Two arc magnets sit in a motor housing, and something has to push their lower ends apart for good, so that their upper ends stay against fixed stops. No glue, please.

Measure from the outside of the closed end (z) and from the shaft axis. The housing's lower flat is 7.0 below the axis inside. The magnets run from z 3.5 to 15.5. Their lower end faces are 8.8 apart at 6.3 below the axis, and the gap widens toward the flat at 22° a side. The rotor's core is 13 across, from z 5 to 14, with narrower winding ends on both sides of it. The closed end's inside corner starts to round at z 1.9, and the brush holder begins at z 17.7. Assembly is from the open end. Quantity: 2,000,000 a year.

A U of spring steel wire does this in one piece: its legs lie along the magnets' end faces, over 9.5 of the magnets' 12 mm, and press outward. It is bent wider than it sits, then stress relieved so that the push lasts. A spring bent to the 8.2 at which it sits wouldn't push at all, so the program draws it free, with the legs open to 12 between centres at their ends. Closing them by 3.8 gives a push of about 5 N a side. It stresses the bend to about 1,500 N/mm², and drawn spring wire this thin has a strength of 2,000 or more.

The wire is 0.8 thick. In place, the legs are 8.2 apart between centres. The gap widens toward the flat, so the sloped faces wedge the wire down onto the housing and it can't rise toward the rotor.

The round bend goes in first and crosses from one side to the other ahead of the core, where there is room. The straight legs are bent 12.1 long, and closed they reach 11.6 past the bend's centre. They end at z 17.6, 2.1 past the magnets and 0.1 short of the brush holder, which keeps the spring from working its way out.

The part in CadQuery (millimetres):

```python
"""Magnet spring, drawn free, as it is bent; the motor closes its legs.

z = 0 is the bend's centre, which sits 6.0 from the outside of the closed end;
y = 0 is the wire's middle, 6.6 below the shaft axis.
"""

import math
import cadquery as cq

FRAME_FLATS = 15
CAN_T = 0.5
LANCE_ROOT = 1.9
LANCE_W = 2.7
LANCE_ANGLE = math.radians(22)
BORE_FLAT = FRAME_FLATS / 2 - CAN_T
LANCE_KNEE = cq.Vector(LANCE_ROOT + CAN_T / 2, BORE_FLAT + CAN_T / 2)
HORN = LANCE_KNEE + cq.Vector(math.cos(LANCE_ANGLE), -math.sin(LANCE_ANGLE)) * (LANCE_W - CAN_T / 2)
SPRING_WIRE = 0.8
SPRING_LEG = 12.1  # straight part as bent; closed, it reaches 11.6 past the bend's centre
SPRING_FREE = 12  # between the centres of the leg ends, as bent
SPRING_Y = BORE_FLAT - SPRING_WIRE / 2
SPRING_R = HORN.x + (SPRING_Y - HORN.y) * math.tan(LANCE_ANGLE) - SPRING_WIRE / 2 / math.cos(LANCE_ANGLE)  # half the fitted width, and the bend's radius

# The free legs leave the bend at a tangent
REACH_2 = SPRING_R ** 2 + SPRING_LEG ** 2  # from the bend's centre to a leg's end, squared
END_X = SPRING_FREE / 2
END_Z = (REACH_2 - END_X ** 2) ** 0.5
ROOT_X = SPRING_R * (SPRING_R * END_X + SPRING_LEG * END_Z) / REACH_2
ROOT_Z = SPRING_R * (SPRING_R * END_Z - SPRING_LEG * END_X) / REACH_2

path = (
    cq.Workplane("XZ")
    .moveTo(END_X, END_Z)
    .lineTo(ROOT_X, ROOT_Z)
    .threePointArc((0, -SPRING_R), (-ROOT_X, ROOT_Z))
    .lineTo(-END_X, END_Z)
    .wire()
)
spring = (
    cq.Workplane(cq.Plane(origin=(END_X, 0, END_Z), xDir=(0, 1, 0), normal=(END_X - ROOT_X, 0, END_Z - ROOT_Z)))
    .circle(SPRING_WIRE / 2)
    .sweep(path)
)

result = spring
```
